This part holds down the battery of a small floor robot. The pack weighs 2.9 kg and measures 220 × 76 × 96 mm (length, width, height). It lies in a tray whose lips already hold its long sides.

Measure from the middle of the tray's floor, on its top face. The floor is flat over a width of 70 mm and ends 135 mm from the middle at each end. Beneath it lies a 5 mm aluminium base plate that may be tapped. The space above is free to 112 mm. A 6 mm foam pad, 180 × 40 mm, goes on top of the pack and should be squeezed to 4 mm.

Two adhesive cable guides, 12 wide and 23 mm high, need an upright face at the pack's ends, centred 84 mm up. Emergency stops reach 4 m/s²; allow 10 g for knocks in handling. The workshop takes the battery out for replacement. 800 a year.

The lips leave two directions open: upward and lengthwise. A strip bent to a hat over the pack closes both. Its legs stand 221 mm apart, 0.5 mm clear of each end, and its top lies 100 mm up, which squeezes the foam to 4 mm and takes up the pack's tolerance in height.

The strip is 5052-H32 sheet, 3 mm thick and 44 mm wide. This alloy bends to an inner radius of 3 mm without cracking. At 10 g the pack pushes up with 284 N, spread over the 180 mm pad. As a simple beam of 224 mm the top sees 9.5 N m. Over a section modulus of 44 × 3² / 6 = 66 mm³ that is 144 MPa, below the yield of about 190.

The feet end flush with the tray. Two 4.5 mm holes in each take M4 screws through the tray into the base, so four screws free the battery. The legs stay flat at 84 mm up, where the cable guides stick.

The part in OpenSCAD (millimetres):

```openscad
// Battery strap.

$fn = 96;

BATTERY_L = 220;
BATTERY_H = 96;
TRAY_T = 3;
TRAY_HALF = 135;
STRAP_W = 44;
STRAP_PLAY = 0.5;
STRAP_SCREW = [127, 13];
FOAM_GAP = 4;
STRAP_X = BATTERY_L / 2 + STRAP_PLAY + TRAY_T / 2;
CLEAR_M4 = 4.5;
STRAP_HALF = [
    [TRAY_HALF, TRAY_T / 2],
    [STRAP_X, TRAY_T / 2],
    [STRAP_X, BATTERY_H + FOAM_GAP + TRAY_T / 2]
];
STRAP_LINE = [
    for (s = [-1, 1], i = [0:2])
        let (p = STRAP_HALF[s < 0 ? i : 2 - i]) [s * p.x, p.y]
];
eps = 0.01;

function unit(v) = v / norm(v);
function left(v) = [-v.y, v.x];

// One side of the strip, at distance d to the left of its middle line; r is the middle radius of its square bends.
function side(line, r, d) =
    let (n = len(line) - 1)
    concat(
        [line[0] + d * left(unit(line[1] - line[0]))],
        [for (i = [1:n - 1])
            let (
                u = unit(line[i] - line[i - 1]),
                v = unit(line[i + 1] - line[i]),
                centre = line[i] + r * (v - u),
                rho = r - sign(cross(u, v)) * d
            )
            for (k = [0:$fn / 4])
                let (a = k * 360 / $fn)
                centre + rho * (sin(a) * u - cos(a) * v)],
        [line[n] + d * left(unit(line[n] - line[n - 1]))]
    );

// The section of a strip that is bent along its middle line, with that inner radius.
module bent(line, thickness, radius) {
    r = radius + thickness / 2;
    a = side(line, r, thickness / 2);
    b = side(line, r, -thickness / 2);
    polygon(concat(a, [for (i = [len(b) - 1:-1:0]) b[i]]));
}

module strap() {
    difference() {
        rotate([90, 0, 0])
            linear_extrude(height = STRAP_W, center = true)
                bent(STRAP_LINE, TRAY_T, TRAY_T);
        for (x = [-1, 1], y = [-1, 1])
            translate([x * STRAP_SCREW.x, y * STRAP_SCREW.y, -eps])
                cylinder(h = TRAY_T + 2 * eps, d = CLEAR_M4);
    }
}

strap();
```
